- A link in a walking robot's leg. It ties the upper leg piece to the foot.
- Joints: two M3 screws, 33.5 mm apart, parallel.
- The bars work in pairs, one on each side of the leg.
- It swings once a second at walking speed, through about 100 degrees at the upper joint, and turns directly on the screws without oil.
- Load: allow 25 N along the bar, pull or push, when a child leans on the robot.
- Knocks against furniture, dust, indoor temperatures.
- 1,600 a year, so it has to be cheap.

At this number the bar should be one cut with nothing done afterwards. A laser cuts it from 3 mm acetal sheet, holes included. Acetal runs dry on steel screws and survives knocks that would crack acrylic at the holes.

The holes are 3.2 mm, which gives the joints 0.2 mm of play. The bar is 7 mm wide with round ends, so each hole has 1.9 mm of wall. At 25 N the section beside a hole sees 25 / (2 x 1.9 x 3) = 2.2 MPa.

When pushed, the bar would buckle only at several hundred newtons, because it is short. It is the same from both ends and both faces, so nobody can fit it wrongly.

CAD program (FreeCAD, mm):

```python
"""Outer bar."""

import FreeCAD as App
import Part
from FreeCAD import Vector

SHEET = 3                           # extruded sheet, sold +-0.15
M3_HOLE = 3.2
UNIT = 0.85
OUTER_BAR = 39.4 * UNIT
BAR_W = 7


def strip(length, width):
    """A round-ended strip from the origin along x."""
    r = width / 2
    outline = [
        Part.LineSegment(Vector(0, -r, 0), Vector(length, -r, 0)),
        Part.Arc(Vector(length, -r, 0), Vector(length + r, 0, 0), Vector(length, r, 0)),
        Part.LineSegment(Vector(length, r, 0), Vector(0, r, 0)),
        Part.Arc(Vector(0, r, 0), Vector(-r, 0, 0), Vector(0, -r, 0)),
    ]
    return Part.Face(Part.Wire([curve.toShape() for curve in outline]))


length = OUTER_BAR

blank = strip(length, BAR_W)
link = blank.extrude(Vector(0, 0, SHEET))
for x in (0, length):
    link = link.cut(Part.makeCylinder(M3_HOLE / 2, SHEET + 2, Vector(x, 0, -1)))

result = link
Part.show(result)
```
